- Sits at each end of an overhead loop of hoses and leads; guides the strands upward and holds the loop's springy carrier upright.
- Same piece for both ends. One end is a flat mast 30 mm wide with two 3.4 mm holes, 15 mm apart across it. The other is a strip 14 mm wide with two such holes, 10 mm apart along it.
- The strands form a bundle about 16 mm across, which runs up on clips 11 mm high.
- The carrier ends in a steel sleeve, 7.9 mm in diameter and 16 mm long, with a groove 4 mm wide and 7.1 mm at its root, centred 10 mm below its mouth. It must come out for service.
- The carrier turns the sleeve with up to 0.65 N m.
- Damp laboratory air; the strands move constantly.
- 80 a year.

The strands rub here all day, so I choose acetal, which is slippery and doesn't mind damp. Eighty a year are milled from stock.

The body is a round-ended block of 50 × 20 mm that stands 36 mm off its support. An 18 mm bore passes the bundle, centred 22 mm out, close to where the clips bring it. Both its mouths are rounded, with a radius of 0.75 mm. The hoses lean on the lower one: the clips hold them 11 mm out, and the bore's wall begins at 13 mm. A square edge would chafe them there, and a countersink would still leave corners.

Beside it is a blind socket, 8 mm wide and 16 mm deep, with 2 mm of wall to the bore. The carrier's 0.65 N m becomes a couple of roughly 60 N over that depth, which acetal bears easily. An M3 set screw from the end of the block enters the sleeve's groove, so the sleeve can't lift out but comes free with one key.

The base has both pairs of M3 threads, crossed, so one piece fits mast and strip.

The model, in CadQuery:

```python
"""Cable cap. Leads the strands at one end of the overhead loop, and holds its carrier upright; the mast takes one pair of its threads, the strip the other.

Drawn lying on its base: z points away from the support, and y is up in use.
"""

import cadquery as cq

CAP_W, CAP_H, CAP_L, CAP_BORE, CAP_BORE_AT, CAP_R = 50, 20, 36, 18, 22, 2
CAP_MAST_SCREWS, CAP_ROD_SCREWS, CAP_MOUTH = 15, 10, 0.75
CARRIER_AT = 15
FERRULE_SEAT = 8
FERRULE_L = 16


def row(count, pitch):
    return [(k - (count - 1) / 2) * pitch for k in range(count)]


PITCH = {3: 0.5, 4: 0.7, 5: 0.8, 6: 1, 8: 1.25, 10: 1.5}


def threaded(body, points, size, length):
    """Threaded holes up from the base of the body."""
    base = cq.Workplane("XY")
    return (
        body.copyWorkplane(base)
        .pushPoints(points)
        .circle((size - PITCH[size]) / 2)
        .cutBlind(length + 4 * PITCH[size])
        .copyWorkplane(base)
        .pushPoints(points)
        .circle(size / 2)
        .cutBlind(length + 2 * PITCH[size])
    )


part = (
    cq.Workplane("XY")
    .slot2D(CAP_W, CAP_H)
    .extrude(CAP_L)
    .faces(">Z")
    .edges()
    .fillet(CAP_R)
    .copyWorkplane(cq.Workplane("XZ", origin=(0, CAP_H / 2, CAP_BORE_AT)))
    .circle(CAP_BORE / 2)
    .cutBlind(CAP_H)
)
part = part.edges().sort(lambda e: e.Length())[-2:].fillet(CAP_MOUTH)  # both mouths, for the hoses lean on them
part = (
    part.copyWorkplane(cq.Workplane("XZ", origin=(CARRIER_AT, CAP_H / 2, CAP_BORE_AT)))
    .circle(FERRULE_SEAT / 2)
    .cutBlind(FERRULE_L)
    .copyWorkplane(cq.Workplane("YZ", origin=(CAP_W / 2, 0, CAP_BORE_AT)))
    .circle(3 / 2)
    .cutBlind(-(CAP_W / 2 - CARRIER_AT))
)
screws = [*((x, 0) for x in row(2, CAP_MAST_SCREWS)), *((0, y) for y in row(2, CAP_ROD_SCREWS))]
part = threaded(part, screws, 3, 8)

result = part
```
